Six motor leads of a prosthetic finger, each 0.65 mm across with PTFE insulation, pass through a drilled hole in an aluminium housing. They move a little whenever the finger bends, and the hole's edges would wear through them.

Provide a lining:
- hole: 2.8 mm in diameter, 7.3 mm long, open at both ends;
- all six leads go through together, without their plug;
- nothing may stand out at either end, as a gear turns near one and a rubber sleeve lies over the other;
- sweat can reach it;
- 900 a year.

Six round leads of 0.65 mm packed together fill a circle of 3 × 0.65 = 1.95 mm. In a 2.8 mm hole that leaves little for a lining, so its wall must be thin.

Nylon tube of 2.7 mm with a 0.2 mm wall gives a 2.3 mm bore, in which the bundle still has 0.35 mm of play. Outside, 0.05 mm all round is left for glue. PA6 is smooth against PTFE and doesn't corrode.

The tube is sawn to 7.3 mm, the length of the hole, so both ends are flush. It has no flange: that would stand out, and would turn a cut length of stock into a part that needs a mould.

The model, in OpenSCAD:

```openscad
// Lead tube.

$fn = 96;

LEAD_BUSH_D = 2.7;
LEAD_BUSH_WALL = 0.2;
SEAT_TOP = 15;
RELIEF_TOP = 7.7;
LEAD_TUBE_L = SEAT_TOP - RELIEF_TOP;
eps = 0.01;

difference() {
    cylinder(d = LEAD_BUSH_D, h = LEAD_TUBE_L);
    translate([0, 0, -eps])
        cylinder(d = LEAD_BUSH_D - 2 * LEAD_BUSH_WALL, h = LEAD_TUBE_L + 2 * eps);
}
```
